Design the fixed plate that holds a small catamaran's bow down under way; each hull carries one, 48 a year in all. It stands out aft from the flat transom, square to it, 277 mm above the skegs' soles and always under salt water. A 10 mm rod with an M6 thread in its end comes down from the transom and stands square on the plate's upper face, 206 mm aft of the transom, on the plate's middle line. The transom is a formed plastic skin about 4 mm thick, slightly wavy near the bottom edge. At 5 knots the water can press with 3.4 kPa from below.

The plate needs area behind the transom and a joint that a thin plastic skin can bear. I cut it from 2 mm 5052-H32, which stands salt water and bends well, and fold it once.

The blade is 222 x 100 mm, so full pressure gives 3.4 kPa x 0.022 m² = 75 N. Between the fold and the rod it acts as a beam 206 mm long: 75 x 206 / 8 = 1.9 N·m on 67 mm³ is 29 MPa, far below the sheet's yield near 190.

A flange 32 mm high lies on the transom with two 5.5 mm holes 52 mm apart, 20 mm above the blade's underside, clear of the 4 mm inside bend. The rod's screw passes a 6.6 mm hole 16 mm from the aft edge. The aft corners are rounded to 20 mm, so that they don't catch weed or hands.

The part in FreeCAD (millimetres):

```python
"""Trim tab. Its flange lies on the transom at x = 0."""

import FreeCAD as App
import Part
from FreeCAD import Vector
import math

SIDES = (-1, 1)  # port, starboard
CLEAR = {3: 3.4, 4: 4.5, 5: 5.5, 6: 6.6, 8: 9, 10: 11}  # ISO 273, medium
TAB = (222, 100, 2)
TAB_R = 4
TAB_CORNER_R = 20
TAB_FLANGE, TAB_BOLT_AT = 32, (26, 20)
STAY_OUT = 206
AFT = Vector(1, 0, 0)
UP = Vector(0, 0, 1)


def drill(places, d, deep, axis, over=1):
    """Holes that go in against the axis at each place."""
    return [Part.makeCylinder(d / 2, deep + 2 * over, p - axis * (deep + over), axis) for p in places]


long, wide, t = TAB
TAB_BOLTS = [Vector(t, side * TAB_BOLT_AT[0], TAB_BOLT_AT[1]) for side in SIDES]
STAY_FOOT = Vector(STAY_OUT, 0, t)


def at(x, z):
    """A point of the profile, on the tab's port side."""
    return Vector(x, -wide / 2, z)


bend = TAB_R + t  # outer radius, and the centre of both arcs in x and z
outer_mid = bend - bend * math.sqrt(0.5)
inner_mid = bend - TAB_R * math.sqrt(0.5)
profile = Part.Wire([
    Part.makeLine(at(0, TAB_FLANGE), at(0, bend)),
    Part.Arc(at(0, bend), at(outer_mid, outer_mid), at(bend, 0)).toShape(),
    Part.makeLine(at(bend, 0), at(long, 0)),
    Part.makeLine(at(long, 0), at(long, t)),
    Part.makeLine(at(long, t), at(bend, t)),
    Part.Arc(at(bend, t), at(inner_mid, inner_mid), at(t, bend)).toShape(),
    Part.makeLine(at(t, bend), at(t, TAB_FLANGE)),
    Part.makeLine(at(t, TAB_FLANGE), at(0, TAB_FLANGE)),
])
tab = Part.Face(profile).extrude(Vector(0, wide, 0))

# Aft corners of the tab
corners = [e for e in tab.Edges if abs(e.CenterOfMass.x - long) < 1e-4 and abs(e.Length - t) < 1e-4]
tab = tab.makeFillet(TAB_CORNER_R, corners)

# Top corners of the flange
corners = [e for e in tab.Edges if abs(e.CenterOfMass.z - TAB_FLANGE) < 1e-4 and abs(e.Length - t) < 1e-4]
tab = tab.makeFillet(TAB_R, corners)

tab = tab.cut(drill(TAB_BOLTS, CLEAR[5], t, AFT))
tab = tab.cut(drill([STAY_FOOT], CLEAR[6], t, UP))

result = tab
Part.show(result)
```
